Inside a robot's upper arm, a balance spring 82 mm outside and 54 mm inside pushes down on this seat with up to 8.4 kN. The seat rests at z = 0 on a casting of 102 mm bore that has eight M3 threads on a 110 mm circle, the first 22.5° from the x axis; the tube around it is 118 mm inside. A 30 mm shaft slides through the middle in a ball bushing 40 mm outside and 50 mm long, and its upper end comes down to z = 157. Two guides hang below, each with M6 screws at x = ±26 and 4 mm dowels at x = ±33.5, at y = 23 and -23. They bring up to 2.8 kN sideways and 216 Nm. A 12 mm conduit passes at a radius of 49 mm on the +y side, where the casting's bore has a slot 14 mm wide for it. The yearly number is 300.

I make flange and guide post in one piece, turned from 6061-T6, so the bushing stays square to the face that the spring loads.

The flange is 117.6 mm across and 12 mm thick. The spring presses at a 34 mm radius and the casting supports from 51 mm, so the flange bends. Across a diameter through two of the M6 holes that gives under 35 MPa. The guides' 216 Nm can't lift it, because the spring holds it down with about 8.2 kN × 0.051 = 418 Nm at that point. The eight M3 screws only have to keep it from sliding.

The post is 52 mm across, which leaves 1 mm inside the spring and keeps the coils from buckling sideways. It ends at 148 mm, so the shaft never leaves the bushing in its top 50 mm. The M6 holes are countersunk, as the spring sits on them. The conduit's 12.2 mm hole clears the spring by 1.9 mm.

The model, in CadQuery:

```python
"""Spring seat."""

import cadquery as cq

CLEAR = {3: 3.4, 4: 4.5, 5: 5.5, 6: 6.6, 8: 9, 12: 13.5}
CLOSE = 0.02
LEAD = 0.5
SINK, CONE = 0.4, 2.24  # countersunk heads lie this far under a round seat, and are 2.24 d across

TUBE_BORE = 120
BALL_BUSH = (30, 40, 50)
SLIDER_D = BALL_BUSH[0]
SEAT_T = 12
POST_D = 52
POST_L = 148
SEAT_SCREW_D = 3
SEAT_PCD = 110
CHEEK_Y = 23
CHEEK_SCREW_D, CHEEK_SCREW_X = 6, 26
CHEEK_PIN_D, CHEEK_PIN_PROUD, CHEEK_PIN_X = 4, 7, 33.5
CHEEK_SINK = CONE * CHEEK_SCREW_D + 2 * SINK
CHEEK_SCREWS, CHEEK_PINS = ([(side * x, y) for y in (CHEEK_Y, -CHEEK_Y) for side in (-1, 1)] for x in (CHEEK_SCREW_X, CHEEK_PIN_X))
CONDUIT_D = 12
CONDUIT_R = 49


def make_spring_seat():
    r, bush, bore, floor = TUBE_BORE / 2 - 1.2, BALL_BUSH[1] / 2, SLIDER_D / 2 + 1, POST_L - BALL_BUSH[2]
    post = POST_D / 2
    spring_seat = (
        cq.Workplane("XZ")
        .moveTo(bore + LEAD, 0)
        .lineTo(r - LEAD, 0)
        .lineTo(r, LEAD)
        .lineTo(r, SEAT_T - LEAD)
        .lineTo(r - LEAD, SEAT_T)
        .lineTo(post + 1, SEAT_T)
        .tangentArcPoint((-1, 1))
        .lineTo(post, POST_L - 3)
        .lineTo(post - 3, POST_L)
        .lineTo(bush + LEAD, POST_L)
        .lineTo(bush, POST_L - LEAD)
        .lineTo(bush, floor)
        .lineTo(bore, floor)
        .lineTo(bore, LEAD)
        .close()
        .revolve(360, (0, 0, 0), (0, 1, 0))
    )

    # seat screws, conduit and countersunk cheek screws, from the top of the seat
    spring_seat = (
        spring_seat.copyWorkplane(cq.Workplane("XY", origin=(0, 0, SEAT_T)))
        .polarArray(SEAT_PCD / 2, 22.5, 360, 8)
        .hole(CLEAR[SEAT_SCREW_D])
        .pushPoints([(0, CONDUIT_R)])
        .hole(CONDUIT_D + 0.2)
        .pushPoints(CHEEK_SCREWS)
        .cskHole(CLEAR[CHEEK_SCREW_D], CHEEK_SINK, 90)
    )

    # blind cheek pin holes, from below
    pins = (
        cq.Workplane("XY")
        .pushPoints(CHEEK_PINS)
        .circle((CHEEK_PIN_D + CLOSE) / 2)
        .extrude(CHEEK_PIN_PROUD + 0.5)
    )
    return spring_seat.cut(pins)


result = make_spring_seat()
```
